This is the bottom deck of a small four-rotor aircraft. It holds the arms from below and carries the tail. Datum: aircraft centre, x sideways, y aft, in mm.

- Four arms, 40° from the x axis, lie on it. Each is 16 wide out to 49 from the centre, narrowing to 10 at 59, with M3 screws at 31 and 53.
- Other M3 screws pass at (±15.25, ±15.25), (±15.25, 49.25), (±15.25, 79.75), (±14, 93.5) and (±15.5, -71.5).
- Hex keys must reach screws above it at (±15.5, ±32) and on a 25.5 square centred at y = -52.
- Tail landing: 125 N upward at y = 93.5. Take the deck as held square there and at y = 27.
- Boards above the centre need air.
- Keep it light; 2,000 a year.

The tail landing sizes this deck. Held square at both ends, it sees 125 x 66.5 / 2 = 4,160 N mm. At the tail holes 33.6 mm of width is left, so a 2 mm plate reaches 4,160 / 22.4 = 186 MPa. 7075-T6 sheet yields near 500 MPa, which leaves room for a bad landing.

A flat outline with through holes suits routing from sheet, with no tooling. Tabs follow each arm out to 59 mm, so the arm is supported past its outer screw. Between y = 57.5 and 71.5 the plate narrows from 40 to 31 mm. The bending changes sign near y = 60, so metal there does little.

Two windows down the middle, 40 x 15 and 42 x 20 mm, save weight, and the second lets air up to the boards. Their 4 mm corners are easy for the cutter. Screw holes are 3.2 mm; the key passages are 4.2 mm.

The model, in CadQuery:

```python
"""Lower plate."""

import math
import cadquery as cq

ARM_ANGLE = 40  # from the cross axis
CORNERS = [(1, -1), (-1, -1), (-1, 1), (1, 1)]  # front left, front right, rear right, rear left
M3_HOLE = 3.2
LOWER_T = 2
HALF_W = 20
TAIL_Y = 97.5
CORNER_R = 1.5
MID_POST = (15.5, 32)
TAIL_POST = (14, 93.5)
LOWER_END_Y = -76
WAIST_W = 24.5  # lower plate between the arms
NECK_W, NECK_RUN = 15.5, 4.5
NECKS = [(-67, -38), (53, 76)]  # where the lower plate narrows
STACK_WINDOW, WINDOW_R = (-21, 21, 20), 4  # from, to, width; windows down the middle save weight and let air to the boards
LOWER_WINDOWS = [(-69, -29, 15), STACK_WINDOW]
KEY_HOLE = 4.2  # for the key that turns the screws of the standoffs and the video processor
SPACER_L, SPACER_X = 9, 15.5
SPACER_Y = LOWER_END_Y + SPACER_L / 2
ARM_W, ROOT_W = 10, 16
TAPER_S = 49
TAB_S = 59
ARM_SCREWS = (31, 53)
STACK_PITCH = 30.5
PROCESSOR_Y = -52
PROCESSOR_PITCH = 25.5
VTX_Y = 64.5


def turned(u, v, angle):
    a = math.radians(angle)
    return u * math.cos(a) - v * math.sin(a), u * math.sin(a) + v * math.cos(a)


def on_arm(corner, s, v=0):
    x, y = turned(s, v, ARM_ANGLE)
    return corner[0] * x, corner[1] * y


def pair(x, y):
    return [(x, y), (-x, y)]


def square(pitch, y=0):
    return [(sx * pitch / 2, y + sy * pitch / 2) for sx, sy in CORNERS]


def both_sides(half):
    """A closed outline from its half on the +x side."""
    return [*half, *[(-x, y) for x, y in reversed(half)]]


def arm_tab(corner):
    """The outline of a plate's tab over one arm, from the waist round to the body's side."""
    side = [(TAPER_S, ROOT_W / 2), (TAB_S, ARM_W / 2)]
    return [on_arm(corner, s, v) for s, v in [*[(s, -v) for s, v in side], *reversed(side)]]


def root_edge(x, v):
    """How far from the cross axis the edge v of an arm's root passes x."""
    a = math.radians(ARM_ANGLE)
    return x * math.tan(a) + v / math.cos(a)


def tab_edge(waist):
    """A plate's left edge, from ahead of the front arm to behind the rear one."""
    rear = [(waist, root_edge(waist, -ROOT_W / 2)), *arm_tab((1, 1)), (HALF_W, root_edge(HALF_W, ROOT_W / 2))]
    return [*[(x, -y) for x, y in reversed(rear)], *rear]


TAIL_POSTS = pair(*TAIL_POST)
MID_POSTS = pair(MID_POST[0], -MID_POST[1]) + pair(*MID_POST)
ARM_HOLES = [on_arm(c, s) for c in CORNERS for s in ARM_SCREWS]
SPACER_HOLES = pair(SPACER_X, SPACER_Y)
STACK_HOLES, VTX_HOLES, PROCESSOR_HOLES = square(STACK_PITCH), square(STACK_PITCH, VTX_Y), square(PROCESSOR_PITCH, PROCESSOR_Y)


front, rear = ([(HALF_W, a), (NECK_W, a + NECK_RUN), (NECK_W, b - NECK_RUN), (HALF_W, b)] for a, b in NECKS)
plate = (
    cq.Workplane("XY")
    .polyline(both_sides([(HALF_W, LOWER_END_Y), *front, *tab_edge(WAIST_W), *rear, (HALF_W, TAIL_Y)]))
    .close()
    .extrude(LOWER_T)
    .edges("|Z")
    .fillet(CORNER_R)
)

for a, b, wide in LOWER_WINDOWS:
    window = (
        cq.Workplane("XY")
        .center(0, (a + b) / 2)
        .rect(wide, b - a)
        .extrude(LOWER_T)
        .edges("|Z")
        .fillet(WINDOW_R)
    )
    plate = plate.cut(window)

result = (
    plate.faces(">Z")
    .workplane(origin=(0, 0, 0))
    .pushPoints([*ARM_HOLES, *SPACER_HOLES, *STACK_HOLES, *VTX_HOLES, *TAIL_POSTS])
    .hole(M3_HOLE)
    .faces(">Z")
    .workplane(origin=(0, 0, 0))
    .pushPoints([*MID_POSTS, *PROCESSOR_HOLES])
    .hole(KEY_HOLE)
)
```
